This part closes the lower end of a 63 mm air cylinder in a panel gripper and bolts the gripper to its tooling. Datum: centre of the face the barrel stands on, z up.

- Tooling below: four M10 at x ±32, y ±47.5.
- Barrel: 63 mm bore, 82.5 x 76 outside, turned to position by a 4 x 12 pin at (36.5, -12), 6 mm of it in the barrel.
- Four M6 screws at x ±32, y ±29 come from below; heads (10 across, 6 high) seat at z -15.5 and may not project.
- The piston stops at z +2 on a rubber ring 40/20 x 3. Its 16 mm boss reaches z -5.
- Two G1/4 hoses on the +y edge, told apart by eye. The +x one feeds the bore; the -x one feeds a 4 mm passage in the barrel at (-34, 20.5).
- 6 bar (2,260 N out to the barrel's seal), plus 74 N m from the panel.
- Plan room 95 x 135; press shop oil and dust.
- 500 a year.

The part is a mounting plate, a cylinder cap and an air manifold in one, so I mill it from 6061-T6 plate.

The ports set the thickness. A G1/4 thread is 13.2 mm across, and 22 mm leaves 4.4 mm above and below it. Screw sinks 6.5 mm deep then put the heads at z -15.5, 0.5 mm under the surface. The outline is 82.5 x 114 mm.

A 62.92 x 1.5 mm spigot centres the barrel, with a face-seal groove round it. The rubber ring's seat is 2.5 mm deep, so the ring stands 0.5 mm proud of the spigot and meets the piston at z +2. An 18 mm pocket gives the boss 1 mm all round.

Opening air rises through a 4 mm hole outside the rubber ring. Closing air takes a cross drilling from the left side, plugged with an M5 screw, to its own sealed outlet. A whole and a split engraved ring mark the ports.

The part in CadQuery (millimetres):

```python
"""Flange. Here z = 0 is the underside; the face the barrel stands on, the brief's datum, is at z = 22."""

from math import cos, radians, sin, tan
import cadquery as cq

WIDTH = 82.5
FLANGE_T = 22
BARREL_Z = FLANGE_T
EDGE, LEAD = 0.3, 0.4  # broken outer edges, lead-in at holes
POINT_ANGLE = 140  # drill points
FLANGE_L, FLANGE_R = 114, 8
MOUNT_D, MOUNT_PITCH = 10.5, (64, 95)
PORT_X, PORT_Z = 16, FLANGE_T / 2
PORT_D = 13.16
PORT_DEEP = 12
PORT_CORE = 11.8
PORT_CORE_DEEP = 15
MARK_X, MARK_R, MARK_LINE, MARK_DEEP, MARK_GAP = 29, 1.3, 1, 0.3, 110  # the ports' engraved marks
TIE_PITCH = (64, 58)
TIE_CLEAR = 6.6
TIE_SINK_D = 11
TIE_SINK = 6.5
DOWEL_DRILL = 3.8
DOWEL_PRESS = 3.98
DOWEL_SEAT = 6
REAM_ROOM = 1
CLOCK_DOWEL = (36.5, -12)
BORE = 63
SPIGOT_D, SPIGOT_H = BORE - 0.08, 1.5
FACE_GROOVE_OD, FACE_GROOVE_W, AIR_RING_SEAT, RING_DEEP = 69.2, 2.1, 7.6, 1.15
PAD_T = 3
PAD_SEAT_D = 40.6
PAD_SEAT = 2.5
AIR_X, AIR_Y, AIR_D, AIR_PAST, FEED_D, FEED_PAST = -34, 20.5, 4, 1, 6, 2
PLUG_D = 5
PLUG_CORE = 4.2
PLUG_THREAD = 6.3
BOSS_D = 16
BOSS_L = 7
BOSS_ROOM = 1
PISTON_HOME = BARREL_Z + SPIGOT_H + PAD_T - PAD_SEAT


def half_section(points):
    """The half section of a round piece: (radius, z) points about the z axis."""
    return cq.Workplane("XZ").polyline(points).close()


def blind_hole(*steps, mouth=LEAD):
    """A drilled hole down from the origin: (diameter, depth) steps, a lead-in and the drill's point."""
    points, top = [(0, 0)], mouth
    if mouth:
        points.append((steps[0][0] / 2 + mouth, 0))
    for d, depth in steps:
        points += [(d / 2, -top), (d / 2, -depth)]
        top = depth
    points.append((0, -depth - d / 2 / tan(radians(POINT_ANGLE / 2))))
    return half_section(points).revolve(360, (0, 0, 0), (0, 1, 0))


def seat(d, depth, mouth=LEAD):
    """A flat-bottomed seat down from the origin."""
    r = d / 2
    points = [(0, 0), (r + mouth, 0), (r, -mouth), (r, -depth), (0, -depth)]
    return half_section(points).revolve(360, (0, 0, 0), (0, 1, 0))


def dowel_hole(d, depth):
    return blind_hole((d, depth), (DOWEL_DRILL, depth + REAM_ROOM), mouth=EDGE)


def plugged_drilling():
    """The cross drilling from the left side that joins the wall passage to the closing port's line."""
    return blind_hole((PLUG_D, PLUG_THREAD), (PLUG_CORE, WIDTH / 2 - PORT_X), mouth=EDGE)


def spigot():
    """The pilot that centres the barrel, without the shock pad's seat."""
    r = SPIGOT_D / 2
    points = [(0, 0), (r, 0), (r, SPIGOT_H - EDGE), (r - EDGE, SPIGOT_H), (0, SPIGOT_H)]
    return half_section(points).revolve(360, (0, 0, 0), (0, 1, 0))


def face_groove():
    return (
        cq.Workplane("XY")
        .circle(FACE_GROOVE_OD / 2)
        .circle(FACE_GROOVE_OD / 2 - FACE_GROOVE_W)
        .extrude(-RING_DEEP)
    )


flange = (
    cq.Workplane("XY")
    .rect(WIDTH, FLANGE_L)
    .extrude(FLANGE_T)
    .edges("|Z")
    .fillet(FLANGE_R)
    .faces("|Z")
    .edges()
    .chamfer(EDGE)
)
flange = (
    flange.faces(">Z")
    .workplane(origin=(0, 0, FLANGE_T))
    .rarray(*MOUNT_PITCH, 2, 2)
    .hole(MOUNT_D)
    .faces("<Z")
    .workplane(origin=(0, 0, 0))
    .rarray(*TIE_PITCH, 2, 2)
    .cboreHole(TIE_CLEAR, TIE_SINK_D, TIE_SINK)
)

# The top face is the cylinder's rear cap
flange = (
    flange.union(spigot().translate((0, 0, FLANGE_T)))
    .cut(face_groove().translate((0, 0, FLANGE_T)))
    .cut(seat(PAD_SEAT_D, PAD_SEAT).translate((0, 0, FLANGE_T + SPIGOT_H)))
)
boss_room = (
    cq.Workplane("XY", origin=(0, 0, PISTON_HOME))
    .circle(BOSS_D / 2 + BOSS_ROOM)
    .extrude(-(BOSS_L + BOSS_ROOM))
)
flange = flange.cut(boss_room)  # room for the piston's boss
flange = flange.cut(dowel_hole(DOWEL_PRESS, DOWEL_SEAT).translate((*CLOCK_DOWEL, FLANGE_T)))

# Ports: +x opens the jaws, -x closes them
port = blind_hole(
    (PORT_D, PORT_DEEP), (PORT_CORE, PORT_CORE_DEEP), (FEED_D, FLANGE_L / 2 - AIR_Y + FEED_PAST)
).rotate((0, 0, 0), (1, 0, 0), -90)
for side in (-1, 1):
    flange = flange.cut(port.translate((side * PORT_X, FLANGE_L / 2, PORT_Z)))

# Marks that tell the hoses apart: a whole ring at the opening port, a split ring at the closing port
rear = cq.Plane(origin=(0, FLANGE_L / 2, PORT_Z), xDir=(-1, 0, 0), normal=(0, 1, 0))
outer, inner = MARK_R + MARK_LINE / 2, MARK_R - MARK_LINE / 2
c, s = cos(radians(MARK_GAP / 2)), sin(radians(MARK_GAP / 2))
whole_ring = cq.Workplane(rear).moveTo(-MARK_X, 0).circle(outer).circle(inner).extrude(-MARK_DEEP)
split_ring = (
    cq.Workplane(rear)
    .moveTo(MARK_X + outer * c, outer * s)
    .threePointArc((MARK_X - outer, 0), (MARK_X + outer * c, -outer * s))
    .tangentArcPoint((MARK_X + inner * c, -inner * s), relative=False)
    .threePointArc((MARK_X - inner, 0), (MARK_X + inner * c, inner * s))
    .tangentArcPoint((MARK_X + outer * c, outer * s), relative=False)
    .close()
    .extrude(-MARK_DEEP)
)
flange = flange.cut(whole_ring).cut(split_ring)

# Opening air rises under the piston; closing air crosses to the wall passage
opening_air = blind_hole((AIR_D, FLANGE_T + SPIGOT_H - PORT_Z), mouth=0)
closing_air = blind_hole((AIR_RING_SEAT, RING_DEEP), (AIR_D, FLANGE_T - PORT_Z + AIR_PAST), mouth=0)
flange = (
    flange.cut(opening_air.translate((PORT_X, AIR_Y, FLANGE_T + SPIGOT_H)))
    .cut(closing_air.translate((AIR_X, AIR_Y, FLANGE_T)))
    .cut(plugged_drilling().rotate((0, 0, 0), (0, 1, 0), -90).translate((-WIDTH / 2, AIR_Y, PORT_Z)))
)

result = flange
```
